- Job: the chamber end of a rigid vacuum adapter. It seals on a copper gasket and carries a tube.
- Datum: sealing face at z = 0, on the tube's axis.
- Port, ISO 3669 DN100: 152 mm across, 20 mm thick; sixteen M8 bolts on 130.3 mm, with 16 mm washers on the back.
- Gasket: 2 mm copper, shared equally by two flanges that meet face to face. Recess wall 120.6 mm; knife tip on 115.3 mm, 0.65 mm deep, with a 20 degree outer flank.
- Tube: 101.6 mm outside, 97.4 mm bore, 0.4 mm outer chamfer. Its end sits at z = 10 mm and is joined leak-tight from the bore.
- Loads: 2,000 N m of twist from the tube and 55 N m of bending at the sealing face.
- Vacuum inside, with no trapped gas; 150 °C bakes. Helium sprayed at the rim must reach the gasket.
- 300 a year.

The gasket face is given; the tube joint and the helium paths are mine to design. I turn the flange from a ring of stainless 304, finishing the gasket wall and knife edge in one chucking so they share an axis, then drill and groove it on a mill.

The tube drops into a 101.9 mm socket, 10 mm deep and open to the air. An 8 mm relief from the sealing side leaves a 2 mm lip under the tube's end, about as thick as its 2.1 mm wall, so both melt together in a TIG weld. Under full twist the lip sees 2,000,000 / (2π x 50.4² x 2) = 63 MPa, against a shear yield of about 118.

Two grooves, 1.2 mm deep, bring helium 0.2 mm past the seated gasket and stop outside the sealing flank. The 8.4 mm bolt holes are countersunk to 9.8 mm on the back only; on the face that would cut into the gasket wall.

The model, in build123d:

```python
"""CF flange. Sealing face on z = 0, tube socket on top."""

from math import radians, tan
from build123d import *

RIM_CHAMFER = 0.5
EDGE_BREAK = 0.2
CORNER_R = 0.5  # inside corners of the tube socket and the weld relief
TUBE_D = 101.6
TUBE_WALL = 2.1
SOCKET_PLAY = 0.3  # stays open to the air, so that it traps no gas
BORE_D = TUBE_D - 2 * TUBE_WALL
SOCKET_D = TUBE_D + SOCKET_PLAY
WELD_LIP = 2  # each tube end butts on a lip about as thick as its wall, so that both melt together
CF_D = 152
CF_T = 20
CF_SOCKET_DEPTH = 10
WELD_RELIEF_D = TUBE_D  # frees the weld lip, within the gasket's bore
WELD_RELIEF_DEPTH = CF_T - CF_SOCKET_DEPTH - WELD_LIP
BOLT_COUNT = 16
BOLT_CIRCLE_D = 130.3
BOLT_HOLE_D = 8.4
BOLT_SINK_D = 9.8
RIM_LINE_W = 0.5
RIM_LINE_DEPTH = 0.15
RIM_LINE_Z = CF_T / 2
GASKET_WALL_D = 120.6
GASKET_FLOOR_DEPTH = 1.2
KNIFE_D = 115.3  # the tip and its upright inner flank
KNIFE_DEPTH = 0.65  # tip under the face
KNIFE_LAND = 0.05  # faced on the tip, so that it carries no burr
KNIFE_ANGLE = 20  # sealing flank, from the face
KNIFE_ROOT_DEPTH = 1.3  # the sealing flank ends in a flat as wide as the tool, 0.3 below the gasket
KNIFE_ROOT_R = 0.2  # at the foot of the wall and of the inner flank
LEAK_GROOVE_COUNT = 2  # let helium reach the knife edge
LEAK_GROOVE_W = 2.4
LEAK_GROOVE_DEPTH = 1.2  # 0.2 past the seated gasket, so that the root of the flank is vented
LEAK_GROOVE_INNER_D = 119  # ends outside the sealing flank
LEAK_GROOVE_ANGLE = 180 / BOLT_COUNT  # midway between two holes
TUBE_Z = CF_T - CF_SOCKET_DEPTH
KNIFE_SLOPE = tan(radians(KNIFE_ANGLE))
FLANK_TOP_D = KNIFE_D + 2 * KNIFE_LAND
FLANK_FOOT_D = FLANK_TOP_D + 2 * (KNIFE_ROOT_DEPTH - KNIFE_DEPTH) / KNIFE_SLOPE


def round_edges(piece, diameter, *heights):
    """The circular edges of this diameter at these heights."""
    return [edge for edge in piece.edges().filter_by(GeomType.CIRCLE) for z in heights
            if abs(2 * edge.radius - diameter) < 0.01 and abs(edge.arc_center.Z - z) < 0.01]


with BuildPart() as flange:
    with BuildSketch():
        Circle(CF_D / 2)
    extrude(amount=CF_T)
    # Bore, tube socket and bolt holes
    with Locations((0, 0, CF_T)):
        CounterBoreHole(BORE_D / 2, SOCKET_D / 2, CF_SOCKET_DEPTH)
        with PolarLocations(BOLT_CIRCLE_D / 2, BOLT_COUNT):
            CounterSinkHole(BOLT_HOLE_D / 2, BOLT_SINK_D / 2, counter_sink_angle=90)
    # Gasket recess with the knife edge
    with BuildSketch(Plane.XZ):
        Polygon((0, 0), (GASKET_WALL_D / 2, 0), (GASKET_WALL_D / 2, KNIFE_ROOT_DEPTH),
                (FLANK_FOOT_D / 2, KNIFE_ROOT_DEPTH), (FLANK_TOP_D / 2, KNIFE_DEPTH), (KNIFE_D / 2, KNIFE_DEPTH),
                (KNIFE_D / 2, GASKET_FLOOR_DEPTH), (0, GASKET_FLOOR_DEPTH), align=None)
    revolve(axis=Axis.Z, mode=Mode.SUBTRACT)
    # Relief in front of the weld lip
    with BuildSketch():
        Circle(WELD_RELIEF_D / 2)
    extrude(amount=WELD_RELIEF_DEPTH, mode=Mode.SUBTRACT)
    # Fine line round the rim
    with BuildSketch(Plane.XZ), Locations((CF_D / 2, RIM_LINE_Z)):
        Rectangle(2 * RIM_LINE_DEPTH, RIM_LINE_W)
    revolve(axis=Axis.Z, mode=Mode.SUBTRACT)
    chamfer(round_edges(flange, CF_D, 0, CF_T), RIM_CHAMFER)
    chamfer(round_edges(flange, SOCKET_D, CF_T) + round_edges(flange, GASKET_WALL_D, 0)
            + round_edges(flange, WELD_RELIEF_D, GASKET_FLOOR_DEPTH) + round_edges(flange, BOLT_HOLE_D, 0), EDGE_BREAK)
    fillet(round_edges(flange, SOCKET_D, TUBE_Z) + round_edges(flange, WELD_RELIEF_D, WELD_RELIEF_DEPTH), CORNER_R)
    fillet(round_edges(flange, KNIFE_D, GASKET_FLOOR_DEPTH) + round_edges(flange, GASKET_WALL_D, KNIFE_ROOT_DEPTH), KNIFE_ROOT_R)
    # Leak-check grooves with broken edges, from the root of the sealing flank out through the rim
    grooves = PolarLocations(CF_D / 2, LEAK_GROOVE_COUNT, LEAK_GROOVE_ANGLE)
    with BuildSketch(), grooves:
        SlotOverall(CF_D - LEAK_GROOVE_INNER_D, LEAK_GROOVE_W)
    extrude(amount=LEAK_GROOVE_DEPTH, mode=Mode.SUBTRACT)
    with BuildSketch(), grooves:
        SlotOverall(CF_D - LEAK_GROOVE_INNER_D + 2 * EDGE_BREAK, LEAK_GROOVE_W + 2 * EDGE_BREAK)
    extrude(amount=EDGE_BREAK, taper=45, mode=Mode.SUBTRACT)

result = flange.part
```
